Under a spray drone's rear rotors, a sealed 400 W motor spins a spray disc and gives off about 65 W. It needs a cooler, which also joins the cap above it to the floor below. Datum: motor axis, at the floor's top face; angles from the feed hose, mm.

- Motor: 36 across, 56 long, standing on the floor. Its top 2 mm must stay free, since it centres the cap.
- Cap and floor: each held by three M3 screws at radius 24, at 60°, 180° and 300°. The screws reach at most 7 into this part.
- Feed hose: rises from the floor at 0°, radius 29; its clamp is 12 across.
- Air: rotor downwash along the axis, 35 °C; count on 70 W/m²K. The motor's case may reach 100 °C.
- Constant wetting by spray liquid.
- 1,000 a year, two per machine.

The air runs along the motor, so the fins should too, and the section is then constant: a hollow extrusion in 6063-T6, sawn to 54 mm. That length leaves the motor's top 2 mm free for the cap. The inside is bored to 36.05 mm, close enough for heat-conducting paste to fill the gap.

The wall is 2 mm thick. Eighteen fins, 1.3 mm thick, reach from 40 to 48 mm diameter. With the lobes, the surface is about 0.017 m², so 65 / (0.017 × 70) = 55 K, and the case reaches about 90 °C.

Three lobes, 8 mm wide, run the full length at the screws' angles. Both ends are tapped M3 there, 9 mm deep, so the sleeve itself carries the floor and no long bolts are needed.

The hose clamp comes to within 23 mm of the axis, inside the fins' 24 mm tips. I leave the fins out on that side.

Spray liquid would pit bare 6063, so the sleeve is painted after machining, with the bore and the threads masked. Paste covers the bore, and the screws go in with thread sealant. A coat of 0.06 mm costs only about 1 K.

CAD program (CadQuery, mm):

```python
"""Atomizer cooler. An extruded sleeve, which slides on the motor with heat-conducting paste; its fins lie along the downwash.
The floor's top face lies at z = -266, z points up along the motor's axis, and x points to the feed hose."""

import math
import cadquery as cq

HOUSING_D = 48
HOUSING_END = -266
GUARD_SCREW_R = 24
SPIN_D = 36
COOLER_L = 54
COOLER_ROOT = 40
COOLER_FIN = 1.3
COOLER_PITCH = 12
COOLER_LOBE = 8
PITCH = {3: 0.5, 4: 0.7, 5: 0.8, 6: 1, 8: 1.25, 10: 1.5, 12: 1.75}


def sin(degrees):
    return math.sin(math.radians(degrees))


def cos(degrees):
    return math.cos(math.radians(degrees))


def tan(degrees):
    return math.tan(math.radians(degrees))


def polar(radius, angle, centre=(0, 0)):
    return centre[0] + radius * cos(angle), centre[1] + radius * sin(angle)


def about_x(half):
    return half + [(x, -y) for x, y in half[::-1]]


def tapped(d, depth):
    """A blind tapped hole from z = 0 down, drilled three pitches deeper than its thread."""
    core, floor = math.floor((d - PITCH[d]) * 10 + 0.51) / 20, -depth - 3 * PITCH[d]
    return (
        cq.Workplane("XZ")
        .polyline([(0, 1), (d / 2, 1), (d / 2, -depth), (core, -depth), (core, floor), (0, floor - core * tan(20))])
        .close()
        .revolve(360, (0, 0), (0, 1))
    )


GUARD_ANGLES, COOLER_TOP = (60, 180, 300), HOUSING_END + COOLER_L
GUARD_SCREWS = [polar(GUARD_SCREW_R, angle) for angle in GUARD_ANGLES]


def cooler_section():
    """A lobe for each screw, and fins all round but beside the feed hose and next to the lobes."""
    corners, root = [], COOLER_ROOT / 2
    for angle in range(0, 360, COOLER_PITCH):
        lobe, near = angle in GUARD_ANGLES, min(abs(angle - other) for other in GUARD_ANGLES)
        half, tip = (COOLER_LOBE / 2, GUARD_SCREW_R + COOLER_LOBE / 2) if lobe else (COOLER_FIN / 2, HOUSING_D / 2)
        if min(angle, 360 - angle) < 20:
            corners.append(polar(root, angle))
        elif near != COOLER_PITCH:
            side = [(math.sqrt(root ** 2 - half ** 2), -half)] + ([(tip - 2, -half), (tip, 2 - half)] if lobe else [(tip, -half)])
            corners += [polar(y, angle + 90, polar(x, angle)) for x, y in about_x(side)]
    return corners


cooler = (
    cq.Workplane("XY", origin=(0, 0, HOUSING_END))
    .polyline(cooler_section())
    .close()
    .extrude(COOLER_L)
    .faces(">Z")
    .workplane(origin=(0, 0, COOLER_TOP))
    .hole(SPIN_D + 0.05)
    .faces("<Z")
    .edges("%CIRCLE")
    .chamfer(0.5)
)

screw_hole = tapped(3, 9)
for x, y in GUARD_SCREWS:
    cooler = cooler.cut(screw_hole.translate((x, y, COOLER_TOP)))
    cooler = cooler.cut(screw_hole.rotate((0, 0, 0), (1, 0, 0), 180).translate((x, y, HOUSING_END)))

result = cooler
```
